- One of the two upright sides of a small actuator frame. x runs outward from the robot's centre axis, z from the frame's middle plane; everything repeats at ±z.
- Mating sheets are all 0.16 mm thick and glued with conductive epoxy, since the frame stands round a 1925 V actuator and is earthed through these joints:
  - webs: 1 mm tabs at z 3.85, x 6.9, 9.15 and 11.4
  - rear wall: 1 mm tab at x 5.92, z 1.0
  - front wall: 1 mm tab at x 12.88, z 2.6
  - ribs: 0.4 mm deep ears, let in from the edge at z 4.5, x 8.0 and 10.3
  - shelf: z 1.7, from x 12.97 to 13.4
  - connecting plate: z 2.5, slides in from the centre as far as x 5.325
- A 6.3 mm round actuator on the x axis, from x 6.0 to 12.0 with its motion, bulges out through this side.
- On every second plate a small block is glued flat to the inner face with the same epoxy, x 12.97 to 13.4, up to z 1.55.
- Loads: 0.56 N along x from the actuator; 0.2 N down on the top edge in a landing.
- Every milligram counts. 80 a year.

The actuator decides the shape: it is wider than the frame, so the plate becomes a rim round a window of 6.5 × 6.9 mm, which leaves 0.5 mm beyond the actuator's longest stretch.

Carbon laminate, 0.16 mm thick, is stiff and light, and a laser cuts this outline without tooling. It also conducts, and the cut edges lay its fibres bare to the epoxy in each slot, so the plate can be earthed there. Slots and notches are 0.3 mm wide for 0.16 mm sheet. That covers 0.1 mm of scatter in the cut, and glue fills the rest. Each slot is also 0.075 mm longer at each end, because the beam leaves round corners.

The rib notches fall between the web slots, so no section of the rim loses both. At the first web slot's rear end 0.46 mm of rim remains, the least along the top and bottom. The actuator's 0.56 N, shared by four such strips, is 0.56 / (4 × 0.46 × 0.16) = 1.9 MPa.

The top and bottom edges are level from x 7.6 to 10.4, round the ribs, and fall to z 4.0 at both ends. On the centre side, pointed horns carry the connecting plates' notches.

The part in CadQuery (millimetres):

```python
"""Side plate, drawn flat: y here is the frame's z, and the thickness runs along z from 0."""

import cadquery as cq

SHEET = 0.16  # cross-plied carbon laminate
BOND = 0.012  # a line of sheet adhesive or glue
PLAY = 0.14  # in a slot or round a seat: more than the beam's scatter of 0.1, and filled with glue
SLOT = SHEET + PLAY
RELIEF = 0.075  # at each end of a slot or notch, for the beam's round corners
PLATE_Z = 2.5  # the connecting plates lie this far above and below the frame's middle plane
FRAME_H = 9.0
FRAME_IN, FRAME_OUT = 4.8, 13.4
CROWN_X = (7.6, 10.4)  # the level stretch of the top and bottom edges
CORNER_X, CORNER_Z = 5.4, 4.0
WINDOW_X, WINDOW_H = (6.0, 12.5), 6.9
WEB_Z = 3.85
WEB_TABS_X, TAB = (6.9, 9.15, 11.4), 1.0
RIBS_X, RIB_EAR = (8.0, 10.3), 0.4
REAR_X, FRONT_X = WINDOW_X[0] - SHEET, 12.8  # the face of each wall that looks toward the robot's centre axis
FRONT_TAB_Z, WALL_TAB = 2.6, 1.0
REAR_TAB_Z = 1.0  # well away from where the connecting plates lap into the side plates
SHELF_Z, SHELF_X = 1.7, (12.5, FRONT_X + SHEET + BOND)  # its tail's end, and its shoulders

horn = PLATE_Z + SLOT / 2
upper = [(FRAME_IN, PLATE_Z - SLOT / 2), (FRAME_IN, horn), (CORNER_X, CORNER_Z), *[(x, FRAME_H / 2) for x in CROWN_X], (FRAME_OUT, CORNER_Z)]
part = (
    cq.Workplane("XY")
    .polyline(upper + [(x, -z) for x, z in reversed(upper)])
    .threePointArc((CORNER_X, 0), upper[0])
    .close()
    .extrude(SHEET)
    .pushPoints([(sum(WINDOW_X) / 2, 0)])
    .rect(WINDOW_X[1] - WINDOW_X[0], WINDOW_H)
    .cutBlind(SHEET)
)
for side in (1, -1):
    part = (
        part.pushPoints([(x, side * WEB_Z) for x in WEB_TABS_X])
        .rect(TAB + 2 * RELIEF, SLOT)
        .cutBlind(SHEET)
        .pushPoints([(REAR_X + SHEET / 2, side * REAR_TAB_Z), (FRONT_X + SHEET / 2, side * FRONT_TAB_Z)])
        .rect(SLOT, WALL_TAB + 2 * RELIEF)
        .cutBlind(SHEET)
        .pushPoints([(x, side * FRAME_H / 2) for x in RIBS_X])
        .rect(SLOT, 2 * (RIB_EAR + RELIEF))
        .cutBlind(SHEET)
        .pushPoints([(FRAME_OUT, side * SHELF_Z)])
        .rect(2 * (FRAME_OUT - SHELF_X[1] + RELIEF), SLOT)
        .cutBlind(SHEET)
        .pushPoints([(FRAME_IN, side * PLATE_Z)])
        .rect(2 * (CORNER_X - FRAME_IN), SLOT)
        .cutBlind(SHEET)
    )

result = part
```
